- Steering pivot of a field robot's wheel leg: it joins the wheel fork to the column above and closes the column's lower end against mud.
- Datum: top of the fork's crown; heights upward.
- Crown: 60 mm bore, six 13.5 mm holes on a 108 mm circle.
- Two taper bearings 60 × 110 × 23.75, at 39 to 62.75 and 125.25 to 149, with a spacer between. Above them a tab washer and an M60 × 2 nut.
- Seal with a 90 mm lip, at 22 to 34.
- Encoder ring, 55 mm bore, at 163 to 173.
- Gearbox shaft, 35 mm with a 10 mm key, reaches down to 108. The gearbox's case starts at 175.
- Loads: 9.3 kN down; 3.8 kN sideways at the soil, 640 mm below the datum; 800 N m of steering torque.
- 80 a year.

The worst section is the shoulder under the lower bearing. The sideways force acts 679 mm below it: 2.58 kN m. A solid 60 mm section takes that at 122 MPa. The 1.8 mm root radius raises it to about 280 MPa, so I choose 42CrMo4, hardened and ground, with a fatigue limit estimated at 360 MPa.

The gearbox shaft gets a blind socket, 68 mm deep. It starts well above that shoulder, and the solid metal below it shuts the column. Beyond those 68 mm a wider groove, 44 mm across and 8 mm long, lets the slotting and grinding tools run out.

The pin is turned from bar in one row of steps, 180 mm long: pilot, 132 mm flange, seal track, bearing seat, thread, encoder seat. The flange is 18 mm thick and tapped M12 for screws from below. The hardest-loaded one sees about 15 kN from the tilting moment. An 8 mm slot through the thread holds the washer's tab.

The part in FreeCAD (millimetres):

```python
"""Kingpin. Solid below its socket, so that it closes the column. A brake stop bends the shoulder by 122 MPa, about 280 in the radius."""

import math
import FreeCAD as App
import Part
from FreeCAD import Vector

LEAD_IN = 0.6  # chamfer on turned edges, bores and spigots
PILOT_PLAY = 0.04  # a spigot is this much under its bore
CONE_PLAY, THREAD_PLAY = 0.02, 0.05  # taper cones slide on g6 seats, over a 6g thread
AXLE_PILOT, AXLE_PILOT_L, AXLE_FLANGE_D, AXLE_FLANGE_T, AXLE_PCD = 60, 6, 132, 18, 108
SEAL_D = 90
TAPER_BORE = 60
TAPER_AT = 39
TAPER_SHOULDERS = 70, 101  # on the shaft, in the housing
ROOT_R = 1.8  # at the shaft's shoulders; a 30212 clears 2
NUT_T = 11
TAB_SLOT_W = 8
TAB_SLOT_R = 27.5
KINGPIN_NUT_AT = 149
STEER_RING_BORE = 55
KINGPIN_END = 174
STEER_SHAFT_D, STEER_SHAFT_L, STEER_KEY_W, STEER_KEY_ROOM = 35, 68, 10, 3.3  # DIN 6885
RUN_OUT_D, RUN_OUT_L = 44, 8  # for the slotting tool and the grinding wheel, at the floor of the kingpin's socket


def polar(r, degrees):
    return r * math.cos(math.radians(degrees)), r * math.sin(math.radians(degrees))


def bolt_circle(pcd, count, start=0):
    return [polar(pcd / 2, start + 360 * k / count) for k in range(count)]


def contour(start, steps):
    """(radius, z) along a row of steps, with a lead-in on each standing edge."""
    radii = [d / 2 for d, _ in steps]
    points = [(radii[0] - LEAD_IN, start), (radii[0], start + LEAD_IN)]
    for a, b, (_, z) in zip(radii, radii[1:], steps):
        if b > a:
            points += [(a, z), (b - LEAD_IN, z), (b, z + LEAD_IN)]
        else:
            points += [(a, z - LEAD_IN), (a - LEAD_IN, z), (b, z)]
    end = steps[-1][1]
    return points + [(radii[-1], end - LEAD_IN), (radii[-1] - LEAD_IN, end)]


def revolved(points):
    corners = [Vector(r, 0, z) for r, z in points]
    half = Part.Face(Part.makePolygon(corners + corners[:1]))
    return half.revolve(Vector(0, 0, 0), Vector(0, 0, 1), 360)


def root_edges(shape, steps, roots):
    corners = [(steps[k][0] / 2, steps[k - 1][1]) for k in roots]
    return [e for e in shape.Edges if isinstance(e.Curve, Part.Circle)
            and any(abs(e.Curve.Radius - r) < 1e-4 and abs(e.Curve.Center.z - z) < 1e-4 for r, z in corners)]


def keyway(bore, low, high, w, room):
    """A hub's keyway, toward +x."""
    return Part.makeBox(bore / 2 + room, w, high - low, Vector(0, -w / 2, low))


def axle_steps(nut_at):
    """Pilot, flange, seal track, shoulder, bearing seat, relief and the M60 x 2 thread."""
    return [(AXLE_PILOT - PILOT_PLAY, 0), (AXLE_FLANGE_D, AXLE_FLANGE_T), (SEAL_D, TAPER_AT - 3), (TAPER_SHOULDERS[0], TAPER_AT),
            (TAPER_BORE - CONE_PLAY, nut_at - 5), (TAPER_BORE - 3, nut_at - 1), (TAPER_BORE - THREAD_PLAY, nut_at + NUT_T + 3)]


def tab_slot_ends(nut_at):
    """From the relief out past the thread's end."""
    return nut_at - 0.5, nut_at + NUT_T + TAB_SLOT_W


def tab_slot(nut_at):
    """For the locking washer's inner tab, toward -x."""
    low, high = tab_slot_ends(nut_at)
    x, r = -TAB_SLOT_R, TAB_SLOT_W / 2
    slot = Part.Wire([
        Part.Arc(Vector(x, -r, low), Vector(x, 0, low - r), Vector(x, r, low)).toShape(),
        Part.LineSegment(Vector(x, r, low), Vector(x, r, high)).toShape(),
        Part.Arc(Vector(x, r, high), Vector(x, 0, high + r), Vector(x, -r, high)).toShape(),
        Part.LineSegment(Vector(x, -r, high), Vector(x, -r, low)).toShape(),
    ])
    return Part.Face(slot).extrude(Vector(-TAB_SLOT_W, 0, 0))


KINGPIN_SOCKET_AT = KINGPIN_END - STEER_SHAFT_L
AXLE_ROOTS = (3, 4)  # shoulder and bearing seat
KINGPIN = [*axle_steps(KINGPIN_NUT_AT), (STEER_RING_BORE - PILOT_PLAY, KINGPIN_END)]
AXLE_SCREWS = bolt_circle(AXLE_PCD, 6, 30)

pin = revolved(contour(-AXLE_PILOT_L, KINGPIN) + [(0, KINGPIN_END), (0, -AXLE_PILOT_L)])
pin = pin.makeFillet(ROOT_R, root_edges(pin, KINGPIN, AXLE_ROOTS))

mouth = [(STEER_SHAFT_D / 2, KINGPIN_END - LEAD_IN), (STEER_SHAFT_D / 2 + LEAD_IN, KINGPIN_END)]
pin = pin.cut(revolved([(0, KINGPIN_SOCKET_AT), (STEER_SHAFT_D / 2, KINGPIN_SOCKET_AT), *mouth, (0, KINGPIN_END)]))
pin = pin.cut(Part.makeCylinder(RUN_OUT_D / 2, RUN_OUT_L, Vector(0, 0, KINGPIN_SOCKET_AT - RUN_OUT_L)))
for x, y in AXLE_SCREWS:
    pin = pin.cut(Part.makeCylinder(12 / 2, AXLE_FLANGE_T, Vector(x, y, 0)))
pin = pin.cut(keyway(STEER_SHAFT_D, KINGPIN_SOCKET_AT, KINGPIN_END, STEER_KEY_W, STEER_KEY_ROOM))
pin = pin.cut(tab_slot(KINGPIN_NUT_AT))

result = pin.removeSplitter()
Part.show(result)
```
